The part steers air on to a flat kerosene flame, and swings back so that the wick can be trimmed. Datum: burner axis, z = 0 on the deck; x runs along the wick's width, the hinge is at the back (+y).

The wick is 22 × 2.5 mm, and its tube, 23.2 mm wide, ends at z = 21. The chimney's bore is about 70 mm; leave a good air gap inside it. Rivet heads on the deck reach radius 23.7 and z = 1.2.

At the back, the deck has a bridge 1.6 mm wide and 0.6 thick, centred at y = 28, with a slot behind it. In front of the bridge is a window 18.4 mm wide, whose far edge is at y = 21.3. At the front, a curved slot of that width lies at radius 27. Below it a spring nose, 7 mm wide, presses outward to radius 27.1, about 5 mm down.

It should open at least 60 degrees and stop there against 3 N. It gets very hot. 50,000 a year.

Heat rules out solder and lacquer, so everything is one piece of bare 0.5 mm brass, hinge included. It is drawn in three stages with an anneal, and widens in steps from the crown to a 54 mm skirt, without undercuts. That leaves 8 mm to the chimney all round.

The flame slot is 8 mm wide and runs down the crown to z = 26, which is 5 mm above the tube. There it is 30 mm long, so a 22 mm flame can spread.

Two tabs stay on the skirt when it is trimmed. The front one centres the slot over the wick, and its window, 7.8 × 4.5 mm, takes the spring's nose. The tab's sides taper by 30 degrees to find the deck's slot. A 6 mm tongue in the back tab is curled round the bridge at assembly, with a 1 mm inside radius to clear the bridge's corners. The rest of that tab, 8.6 mm long, swings up against the window's edge and stops the dome at 70 degrees.

The part in CadQuery (millimetres):

```python
"""Dome. The front tab centres the flame slot and takes the catch. The back one is the stop, and has the hinge's tongue in its window."""

import math
import cadquery as cq

PLATE_T = 0.6
DOME_R = 27
DOME_T = 0.5
FLAME_W, FLAME_Z = 8, 26  # the flame slot runs down the crown to this height, and is 30 long
TAB_W, TAB_TAPER, STOP_TAB_L, CATCH_TAB_L = 18, 30, 8.6, 7.5  # the skirt's two tabs
HINGE_W = 6
HINGE_SLIT = 0.5
KNUCKLE_R = 1
KNUCKLE_ANGLE = 280
HINGE_Z = -PLATE_T / 2
CATCH_W = 7
CATCH_WINDOW_W, CATCH_WINDOW_Z = CATCH_W + 0.8, (-6.1, -1.6)  # in the front tab; the nose snaps into it
CROWN_R, CROWN_Z = 16, 25
DOME = [(-CROWN_R, CROWN_Z), (0, 39.4, 22), (CROWN_R, CROWN_Z, 0.8),  # round crown
        (18.2, CROWN_Z, 1.2), (20.1, 10.7, 1.5), (22, 9, 2.5), (23.2, 5.4, 2.5), (DOME_R, 3.2, 1.8), (DOME_R, 0)]


def rounded(rows, inset):
    """The bends of a line through (x, y, corner radius) rows, moved to its right by inset.

    Each is (start, end, radius); the radius is positive for a clockwise bend.
    """
    bends = []
    for before, (x, y, radius), after in zip(rows, rows[1:], rows[2:]):
        a = math.atan2(y - before[1], x - before[0])
        b = math.atan2(after[1] - y, after[0] - x)
        turn = math.remainder(a - b, 2 * math.pi)
        cut = radius * abs(math.tan(turn / 2))
        start = (x - cut * math.cos(a) + inset * math.sin(a), y - cut * math.sin(a) - inset * math.cos(a))
        end = (x + cut * math.cos(b) + inset * math.sin(b), y + cut * math.sin(b) - inset * math.cos(b))
        bends.append((start, end, math.copysign(radius, turn) - inset))
    return bends


def turned(rows, inset=0):
    """The solid of revolution under the rows, smaller by inset all round but for its base."""
    (_, crown_end, crown_r), *bends = rounded(rows, inset)
    top = crown_end[1] + crown_r - math.sqrt(crown_r**2 - crown_end[0] ** 2)
    profile = cq.Workplane("XZ").lineTo(0, top).radiusArc(crown_end, crown_r)
    for start, end, radius in bends:
        profile = profile.lineTo(*start).radiusArc(end, radius)
    return profile.lineTo(rows[-1][0] - inset, 0).close().revolve(360, (0, 0, 0), (0, 1, 0))


HINGE_TAB_L = math.radians(KNUCKLE_ANGLE) * (KNUCKLE_R + DOME_T / 2) - HINGE_Z


def skirt_tab(side, length, window_w, window_z, window_r):
    """A piece of the dome's wall below its rim, at the back (1) or front (-1), with a tapered outline and a window."""
    depth = -side * 2 * DOME_R
    tip = TAB_W / 2 - length * math.tan(math.radians(TAB_TAPER))
    window = (
        cq.Workplane("XZ")
        .center(0, sum(window_z) / 2)
        .rect(window_w, window_z[1] - window_z[0])
        .extrude(depth)
        .edges("|Y")
        .fillet(window_r)
    )
    wall = cq.Workplane("XY").circle(DOME_R).circle(DOME_R - DOME_T).extrude(-STOP_TAB_L)
    return (
        cq.Workplane("XZ")
        .polyline([(-TAB_W / 2, 0), (-tip, -length), (tip, -length), (TAB_W / 2, 0)])
        .close()
        .extrude(depth)
        .edges("|Y")
        .edges("<Z")
        .fillet(1)
        .cut(window)
        .intersect(wall)
    )


def knuckle(radius, angle):
    """The point of the hinge's curl at that radius, after that angle."""
    a = math.radians(180 + angle)
    return DOME_R + KNUCKLE_R + radius * math.cos(a), HINGE_Z + radius * math.sin(a)


flame_slot = (
    cq.Workplane("YZ")
    .center(0, FLAME_Z + FLAME_W)
    .rect(FLAME_W, 2 * FLAME_W)
    .extrude(DOME_R, both=True)
    .edges("|X")
    .fillet(2)
)

hinge = (
    cq.Workplane("YZ")
    .moveTo(DOME_R, 0)
    .lineTo(DOME_R, HINGE_Z)
    .threePointArc(knuckle(KNUCKLE_R, KNUCKLE_ANGLE / 2), knuckle(KNUCKLE_R, KNUCKLE_ANGLE))
    .lineTo(*knuckle(KNUCKLE_R + DOME_T, KNUCKLE_ANGLE))
    .threePointArc(knuckle(KNUCKLE_R + DOME_T, KNUCKLE_ANGLE / 2), (DOME_R - DOME_T, HINGE_Z))
    .lineTo(DOME_R - DOME_T, 0)
    .close()
    .extrude(HINGE_W / 2, both=True)
)

dome = (
    turned(DOME)
    .cut(turned(DOME, DOME_T))
    .cut(flame_slot)
    .union(skirt_tab(-1, CATCH_TAB_L, CATCH_WINDOW_W, CATCH_WINDOW_Z, 0.3))
    .union(skirt_tab(1, STOP_TAB_L, HINGE_W + 2 * HINGE_SLIT, (-HINGE_TAB_L - HINGE_SLIT, 0), 0.2))
    .union(hinge)
)

result = dome
```
